We need the side wall of a small robot's trunk. It carries the servo that swings the arm and ties the front plate, rear plate and top deck together.

Datum: trunk middle at hip-axis height; x outward, y back, z up.
- Servo: output face at x = 57.7, axis at y = 0, z = 74, body hanging down, 20 mm wide. M2 holes at (y, z) = (±7, 53.5) and (0, 46.5). Its 13 mm collar stands 1 mm proud; a 20 mm disc turns from x = 61 outward.
- Front and rear plates: inner faces at y = ±20, from z = 41.5 to 90.5. M2 screws enter from outside at x = 52.5, z = 48 and 73.
- Deck: rests at z = 97, M2 screws at x = 52.5, y = ±13.

Once closed, only a long screwdriver from below reaches inside the trunk, for the deck's screws. Leads to the arm pass below z = 41; a U-shaped edge trim, 34 mm long and gripping 2.4 mm deep, goes on the wall's lower edge to keep it from chafing them. Load: 1.47 N m about the servo axis at stall. 600 a year, indoors.

Three neighbours at right angles call for a wall with three flanges, so I cut it from 1.2 mm 5052-H32 and bend it. At 600 a year that needs no dedicated tool.

The wall lies on the servo's output face, with an 18 mm hole that clears the 13 mm collar by 2.5 mm all round. Its outer face is at x = 58.9, 2.1 mm short of the turning disc. At stall the most loaded of the three servo screws takes 1470 x 7.4 / 131 = 83 N, or 35 MPa of bearing in the sheet.

The front and rear flanges meet the plates at y = ±20; the top one carries the deck at z = 97. Nobody can hold a nut inside, so the front and rear flanges have 4.2 mm holes for clinch nuts. Those holes end 1.9 mm from the bend, so they are drilled after bending. The nuts go in after anodising. The lower edge stops at z = 41.5, above the leads.

The part in CadQuery (millimetres):

```python
"""Side plate."""

import cadquery as cq

T = 1.2
BEND_R = 1.2
SETBACK = T + BEND_R
M2_CLEAR = 2.2
M2_WIDE = 2.4  # where a bend lies between two rows of screws
CLINCH_HOLE = 4.2
CORNER_R = 1
CASE_TOP, CASE_BACK = 19, -21
CASE_H = CASE_TOP - CASE_BACK
TOP_HOLES = [(20.5, -7), (20.5, 7), (27.5, 0)]
DISC_FACE = 25.3
U_BACK = 22
PLATE_Y = CASE_H / 2
PLATE_TOP = 90.5
SHOULDER_X, SHOULDER_Z = 86, 74
SWING_X = SHOULDER_X - U_BACK - DISC_FACE
SIDE_X = SWING_X + CASE_TOP
SIDE_BOTTOM, SIDE_TOP, SIDE_FLANGE_X, SIDE_HOLE = 41.5, 97, 47.5, 18
SIDE_SCREWS = [(52.5, 48), (52.5, 73)]
DECK_SCREWS = [(s * 52.5, y) for s in (-1, 1) for y in (-13, 13)]

half, top, bend_x = PLATE_Y - SETBACK, SIDE_TOP - SETBACK, SIDE_X - BEND_R

# wall and top flange
wall = (
    cq.Workplane("XZ")
    .moveTo(SIDE_X + T, SIDE_BOTTOM)
    .lineTo(SIDE_X + T, top)
    .tangentArcPoint((-SETBACK, SETBACK))
    .lineTo(SIDE_FLANGE_X, SIDE_TOP)
    .line(0, -T)
    .lineTo(bend_x, SIDE_TOP - T)
    .tangentArcPoint((BEND_R, -BEND_R))
    .lineTo(SIDE_X, SIDE_BOTTOM)
    .close()
    .extrude(half, both=True)
    .edges("|Z").edges("<X").fillet(CORNER_R)
)

# wall and the two side flanges
channel = (
    cq.Workplane("XY", origin=(0, 0, SIDE_BOTTOM))
    .moveTo(SIDE_FLANGE_X, -PLATE_Y)
    .lineTo(bend_x, -PLATE_Y)
    .tangentArcPoint((SETBACK, SETBACK))
    .lineTo(SIDE_X + T, half)
    .tangentArcPoint((-SETBACK, SETBACK))
    .lineTo(SIDE_FLANGE_X, PLATE_Y)
    .line(0, -T)
    .lineTo(bend_x, PLATE_Y - T)
    .tangentArcPoint((BEND_R, -BEND_R))
    .lineTo(SIDE_X, -half)
    .tangentArcPoint((-BEND_R, -BEND_R))
    .lineTo(SIDE_FLANGE_X, -PLATE_Y + T)
    .close()
    .extrude(PLATE_TOP - SIDE_BOTTOM)
    .edges("|Y").edges("<X").fillet(CORNER_R)
)

wall_holes = (
    cq.Workplane("YZ", origin=(SIDE_X, 0, 0))
    .pushPoints([(0, SHOULDER_Z)])
    .circle(SIDE_HOLE / 2)
    .extrude(T)
    .pushPoints([(-y, SHOULDER_Z - x) for x, y in TOP_HOLES])
    .circle(M2_CLEAR / 2)
    .extrude(T, combine=False)
)
wall_holes = (
    cq.Workplane("YZ", origin=(SIDE_X, 0, 0))
    .pushPoints([(-y, SHOULDER_Z - x) for x, y in TOP_HOLES])
    .circle(M2_CLEAR / 2)
    .extrude(T)
)
shoulder_hole = (
    cq.Workplane("YZ", origin=(SIDE_X, 0, 0))
    .center(0, SHOULDER_Z)
    .circle(SIDE_HOLE / 2)
    .extrude(T)
)
deck_holes = (
    cq.Workplane("XY", origin=(0, 0, SIDE_TOP))
    .pushPoints([(x, y) for x, y in DECK_SCREWS if x > 0])
    .circle(M2_WIDE / 2)
    .extrude(-2 * T)
)
side_holes = (
    cq.Workplane("XZ")
    .pushPoints(SIDE_SCREWS)
    .circle(CLINCH_HOLE / 2)
    .extrude(PLATE_Y, both=True)
)

result = (
    wall.union(channel)
    .cut(shoulder_hole)
    .cut(wall_holes)
    .cut(deck_holes)
    .cut(side_holes)
)
```
